On a moving plate carrier, a sprung lever presses the plate into its corner and is drawn back when the carrier is fully out. Please design the lever; the finger that touches the plate is a separate sheet piece.

Origin at the pivot, lever drawn back, x toward the finger, y to the rear, in mm:

- Pivot journal: 4.94 in diameter, 1.65 long under a flange.
- Tension spring: fixed end at (41.5, 29), parallel to x, 10 N. It hooks on a 3 mm grooved pin in the lever, 41.5 from the fixed end.
- Finger: two 2 mm rivets at (121, 22) and (121, 29).
- Release: a fixed block with its face at y 32 and its near edge at x 133.5. A rubber ring behind that face begins at x 140.2 at the lever's height and mustn't be touched.
- Swing limit: a 3 mm peg at (78.4, 4.9) stops the lever after 5° toward the front.

Yearly need: 1,000. Laboratory air, occasional spills.

All the interfaces lie in one plane, so a flat bell crank does the job: 1.5 mm DC01 steel, laser-cut and blackened. The thickness leaves 0.15 mm of end play on the journal.

The pivot hole and the spring pin's hole are cut small and reamed, to 5 and 3 mm, because a laser edge would wear the journal and hold the pin poorly.

The short arm puts the pin at (0, 29). The spring's moment is 10 x 29 = 290 N mm, which gives about 2.4 N at 120 mm. The long arm is 11 mm wide, so the stress in its plane is about 290/30 = 10 MPa. It is set at 6°, and after a swing of 5° its front edge meets the peg.

Beyond the rivets a narrow tail runs to x 135.5. It overlaps the block by 2 mm in this position. Swung by 5° it reaches x 138.1, still 2 mm short of the rubber ring.

The part in OpenSCAD (millimetres):

```openscad
// Clamp lever.

$fn = 96;

LEVER_T = 1.5;
ARM_ANGLE = 6;
ARM_EDGES = [5, 16];
ARM_L = 128;
HUB_R = 7;
JOURNAL_D = 5;
LEVER_PIN = [0, 29];
TAIL_X = 135.5;
TAIL_Y = [32, 36];
FINGER_X = [115, 127];
RIVETS = [[121, 22], [121, 29]];

near = ARM_EDGES[0];
far = ARM_EDGES[1];
eps = 0.01;

module rect(u, v) {
    translate([u[0], v[0]])
        square([u[1] - u[0], v[1] - v[0]]);
}

module holes(points, d, depth) {
    for (p = points)
        translate([p[0], p[1], -eps])
            cylinder(d = d, h = depth + 2 * eps);
}

module profile() {
    rotate(ARM_ANGLE)
        rect([0, ARM_L], [near, far]);
    rect([FINGER_X[0] + 1, FINGER_X[1] + 1], [far + 4, TAIL_Y[1]]);
    rect([FINGER_X[1], TAIL_X], TAIL_Y);
    hull() {
        circle(d = 10);
        translate(LEVER_PIN)
            circle(d = 10);
    }
    circle(HUB_R);
}

difference() {
    linear_extrude(LEVER_T)
        profile();
    holes([[0, 0]], JOURNAL_D, LEVER_T);
    holes([LEVER_PIN], 3, LEVER_T);
    holes(RIVETS, 2.1, LEVER_T);
}
```
